- Lower of two pistons in line that open a spring-shut gas valve by 0.35 mm.
- Datum: plane of the valve's tubes, z upward along the axis.
- Housing: 8 mm rod bore below z 36, then a 44 mm bore up to a fixed divider from z 46 to 52, which has an 8 mm bore.
- Plastic button below: spigot 4.08 diameter and 4 long, shoulder at z 11.
- Upper piston: underside at z 54.5, M6 thread 11 deep, air supply through its 2.5 mm middle.
- That air, 0.6 MPa, must reach the space under both pistons.
- O-rings: 40.5 x 2 in the large bore; 5.5 x 1.5 in each rod bore.
- The spring pushes down with 1,350 N through this part.
- A 3 mm leak port in the housing at z 25 vents the back of the valve's diaphragm, along the rod, and gives access to the rod. The lower rod seal stays above it.
- 2,600 a year, dry air.

Rod and piston have to run in three bores at once, so they are one piece, turned from 6061-T6 in line and anodised against wear.

The rod is 7.92 and the piston 43.84, 5.5 thick, with 2.5 mm of air space below and 2 to the divider. The upper piston screws onto an M6 end and sits on the rod's shoulder, so the spring's force goes through the shoulder and not the thread. The weakest section on that way is the upper ring groove: 5.6 mm with a 2.5 hole in it, 19.7 mm². There 1,350 N gives 69 MPa.

Air comes down a 2.5 mm hole from the top and leaves through two 1.5 mm side holes, one under each piston. The hole stops at z 36, above the lower rod seal, so no air reaches the foot.

A 3 mm cross hole at z 25 takes a pin through the housing. It holds the rod while the upper piston is screwed on.

CAD program (build123d, mm):

```python
"""Lower piston."""

import math
from build123d import *

PITCH = {3: 0.5, 4: 0.7, 5: 0.8, 6: 1, 8: 1.25, 12: 1.75}
ROD_FOOT = 11
CROWN_SPIGOT = (4, 4)
HOUSING_FLOOR = 36
LOWER_BORE = 44
ROD_BORE = 8
RUNNING = 0.08
PISTON_T, DIVIDER_T, AIR_GAP, ROD_THREAD, ROD_HOLE = 5.5, 6, 2.5, (6, 9), 2.5
LOWER_PISTON_Z = HOUSING_FLOOR + AIR_GAP
DIVIDER_Z = LOWER_PISTON_Z + PISTON_T + 2
UPPER_PISTON_Z = DIVIDER_Z + DIVIDER_T + AIR_GAP
ROD_RING_ZS = (33.5, 49, 101.5)
PISTON_CORD = 2
ROD_CORD = 1.5
SQUEEZE = 0.2
PISTON_SQUEEZE = 0.125
BREATHER = 1.5
LEAK_PORT = 3
LEAK_PORT_Z = 25
ROD_VENT_ZS = [z - BREATHER for z in (LOWER_PISTON_Z, UPPER_PISTON_Z)]
MIDDLE = ((0, 0),)


def boss(d, z0, z1, at=MIDDLE, on=Plane.XY, mode=Mode.ADD):
    with BuildSketch(on.offset(z0)) as outline:
        with Locations(*at):
            Circle(d / 2)
    extrude(outline.sketch, amount=z1 - z0, dir=on.z_dir, mode=mode)


def drill(d, z0, z1, at=MIDDLE, on=Plane.XY):
    boss(d, z0, z1, at, on, Mode.SUBTRACT)


def revolved(points, mode=Mode.ADD, at=(0, 0)):
    """A closed outline of (radius, z) turned about an upright axis."""
    with BuildSketch(Plane((*at, 0), x_dir=(1, 0, 0), z_dir=(0, -1, 0))) as outline:
        Polygon(*points, align=None)
    revolve(outline.sketch, Axis((*at, 0), (0, 0, 1)), mode=mode)


def turned(z, *steps, mode=Mode.ADD):
    """Steps of (diameter, up to z), from z upward."""
    points = [(0, z)]
    for d, top in steps:
        points += [(d / 2, z), (d / 2, top)]
        z = top
    revolved([*points, (0, z)], mode)


def bevel(part, size, *circles):
    """Chamfers round edges, each given as (diameter, z)."""
    rims = part.edges().filter_by(GeomType.CIRCLE)
    chamfer([e for e in rims if any(math.dist((2 * e.radius, e.arc_center.Z), circle) < 0.001 for circle in circles)], size)


def relief(d, shoulder, pitch=None):
    """The step (diameter, up to z) of the undercut above a shoulder at which a male thread ends."""
    pitch = pitch or PITCH[d]
    return d - 1.5 * pitch, shoulder + max(2 * pitch, 1.5)


def ring_groove(bore, cord, z, squeeze=SQUEEZE):
    """The groove of an O-ring that seals in this bore."""
    root, half = bore / 2 - cord * (1 - squeeze), cord * 0.65
    revolved([(root, z - half), (bore / 2 + 1, z - half), (bore / 2 + 1, z + half), (root, z + half)], Mode.SUBTRACT)


def top_edges(part):
    return part.faces().sort_by(Axis.Z)[-1].outer_wire().edges()


rod, skirt, crown, top = ROD_BORE - RUNNING, LOWER_BORE - 2 * RUNNING, LOWER_PISTON_Z + PISTON_T, UPPER_PISTON_Z + ROD_THREAD[1]
with BuildPart() as piston:
    turned(ROD_FOOT, (rod, LOWER_PISTON_Z), (skirt, crown), (rod, UPPER_PISTON_Z), relief(ROD_THREAD[0], UPPER_PISTON_Z), (ROD_THREAD[0], top))
    bevel(piston, 0.3, (rod, ROD_FOOT), (skirt, LOWER_PISTON_Z), (skirt, crown))
    chamfer(top_edges(piston), 0.7)
    ring_groove(LOWER_BORE, PISTON_CORD, LOWER_PISTON_Z + PISTON_T / 2, PISTON_SQUEEZE)
    for z in ROD_RING_ZS[:2]:
        ring_groove(ROD_BORE, ROD_CORD, z)
    drill(CROWN_SPIGOT[0], ROD_FOOT, ROD_FOOT + CROWN_SPIGOT[1] + 1)
    drill(ROD_HOLE, HOUSING_FLOOR, top)
    drill(BREATHER, 0, ROD_BORE, [(0, z) for z in ROD_VENT_ZS], Plane.XZ)
    drill(LEAK_PORT, -ROD_BORE, ROD_BORE, [(0, LEAK_PORT_Z)], Plane.XZ)  # a pin through the leak port holds it while the upper piston is screwed on

result = piston.part
```
